A drone's rescue parachute is thrown out by a gas cartridge, which is changed after every firing. We need the threaded seat that holds it in a moulded nylon deck. Datum: the deck's top face.

- Deck: a round moulded hole, 7 mm deep, open at both ends. Its draft widens it from 16.05 mm at the bottom to 16.2 mm at the deck's top.
- Cartridge, from above: M8 x 1 stud, 9 mm long, sealed by a copper ring 12 mm outside and 1 mm thick. Allow 3 N m of tightening.
- Igniter contact, from below: M8 x 1, 4 mm long. Its sprung pins must meet the stud's end, and the threaded parts must not touch.

Firing puts about 0.05 MPa above the deck; no gas may pass round the seat. Above, everything must stay within a 30 mm circle. It stays in for the canister's life. 1,000 a year.

Repeated tightening would wear a thread cut in nylon, so the seat is a metal bush, turned from 6061-T6 and bonded into the deck.

A flange 24 mm across and 2 mm thick lies on top of the deck. Gas pressure pushes it onto its seat, and the copper ring gets a hard, flat face. The body is 16 mm across, which leaves a thin glue gap in the hole, from 0.025 mm a side at the bottom to 0.1 mm at the top. Against 3 N m the glue carries about 0.6 MPa, over the hole's 7 mm and the flange's underside.

One M8 x 1 thread runs right through and serves both sides. The body reaches 11 mm below the deck's top. The cartridge's stud ends at -6 mm and the contact's thread at -7 mm, so 1 mm stays between them for the sprung pins to bridge. A 0.5 mm chamfer leads the body into the hole.

The part in build123d (millimetres):

```python
"""Cartridge bush."""

from build123d import *

LEAD_IN = 0.5
BUSH_D = 16
BUSH_L = 11
BUSH_FLANGE_D = 24
BUSH_FLANGE_T = 2
CARTRIDGE_THREAD = 8


def outline(corners, plane=Plane.XY):
    """A sketch through corners (x, y) or (x, y, corner radius)."""
    turn = sum(a[0] * b[1] - b[0] * a[1] for a, b in zip(corners, corners[1:] + corners[:1]))
    with BuildSketch(plane) as sketch:
        Polygon(*[c[:2] for c in (corners if turn > 0 else corners[::-1])], align=None)
        for x, y, radius in (c for c in corners if len(c) == 3):
            fillet(sketch.vertices().sort_by_distance((x, y, 0))[0], radius)
    return sketch.sketch


def half_section(*corners):
    """The (radius, z) section of a round piece."""
    return outline(list(corners), Plane.XZ)


r, inner, flange = BUSH_D / 2, CARTRIDGE_THREAD / 2, BUSH_FLANGE_D / 2
with BuildPart() as bush:
    revolve(half_section((inner, -BUSH_L), (r - LEAD_IN, -BUSH_L), (r, LEAD_IN - BUSH_L), (r, 0), (flange, 0), (flange, BUSH_FLANGE_T), (inner, BUSH_FLANGE_T)), Axis.Z)

result = bush.part
```
